The lid of a tea box is a shallow tray, and this is its front strip, which carries the upper half of a bought latch. Measure from the middle of the edge that meets the 3 mm lid panel; the panel has openings of 12.25 x 5.25 mm at x = ±70 mm. The opposite edge, 15 mm away, rests on the box. Side strips 5 mm thick, with outer faces at x = ±125, each bring a tab 6 mm high and 5 mm long, centred 7.5 mm from the panel, to end flush in front. The latch plate, 27 x 8.5 mm, sits at x = 0, 7.5 mm from the panel. Its two 2 mm screws are 21 mm apart and go 4 mm deep. Lifting the full box by its lid pulls on the latch with up to 14 N, 4.4 mm in front of the strip. Screw points must stay hidden, and faces and edges should be dark wood in look. 2,000 a year, for dry rooms.

Screws 4 mm deep and 5 mm tabs both lead to 5 mm board, which leaves 1 mm over the screw points. Laser-cut MDF with decor on both faces gives the wood look and dark edges in one step.

The strip is 255 x 15 mm. It passes the side strips by 2.5 mm at each end, which closes the 5.25 x 6.25 mm corner slots with a 2.4 mm web; 4.4 mm of board remains above and below each slot. The ends have 2.5 mm corner radii.

Two blind pilots, 1.4 mm across and 3.8 mm deep, are drilled at x = ±10.5 mm. The latch pull pries each screw with only 14 x 4.4 / 4.25 / 2 = 7.2 N. Two tabs, 12 mm wide and 2.8 mm long, locate the strip in the lid panel and stay below its top.

The model, in FreeCAD:

```python
"""Front rim."""

from math import radians, tan

import FreeCAD as App
import Part
from FreeCAD import Vector

LENGTH = 250
WALL = 5
RIM_H = 15
PROUD, WALL_R = 2.5, 2.5            # the strip's rounded ends stand past the side strips and close the corner slots
RIM_TAB = 6
FOOT, FOOT_H = 12, 2.8              # tabs into the panels, short enough for thin board
LONG_PITCH = 140
PLAY = 0.25                         # glue room round a tab
PILOT_D, PILOT_DEPTH, DRILL_POINT = 1.4, 3.8, 118
PLATE_PITCH = 21
LATCH_DROP = 7.5                    # from the edge that rests on the box to the middle of the latch plate
LATCH_SCREWS = [-PLATE_PITCH / 2, PLATE_PITCH / 2]


def latch_pilots(height):
    return [(x, height - LATCH_DROP) for x in LATCH_SCREWS]


def feet(pitch):
    return [
        Part.makeBox(FOOT, 2 * FOOT_H, WALL, Vector(x - FOOT / 2, -FOOT_H, 0))
        for x in (-pitch / 2, pitch / 2)
    ]


def slotted_strip(height, tab):
    length = LENGTH + 2 * PROUD
    strip = Part.makeBox(length, height, WALL, Vector(-length / 2, 0, 0))
    corners = [e for e in strip.Edges if abs(e.tangentAt(e.FirstParameter).z) > 0.99]
    strip = strip.makeFillet(WALL_R, corners)

    slot_w, slot_h = WALL + PLAY, tab + PLAY
    slots = [
        Part.makeBox(slot_w, slot_h, WALL, Vector(x - slot_w / 2, (height - slot_h) / 2, 0))
        for x in (-(LENGTH - WALL) / 2, (LENGTH - WALL) / 2)
    ]
    return strip.cut(slots)


strip = slotted_strip(RIM_H, RIM_TAB)
pilots = latch_pilots(RIM_H)

wall = strip.multiFuse(feet(LONG_PITCH)).removeSplitter()

point = PILOT_D / 2 / tan(radians(DRILL_POINT / 2))
shank = Part.makeCylinder(PILOT_D / 2, PILOT_DEPTH, Vector(0, 0, WALL - PILOT_DEPTH))
tip = Part.makeCone(0, PILOT_D / 2, point, Vector(0, 0, WALL - PILOT_DEPTH - point))
drill = shank.fuse(tip)
for x, y in pilots:
    wall = wall.cut(drill.translated(Vector(x, y, 0)))

result = wall
Part.show(result)
```
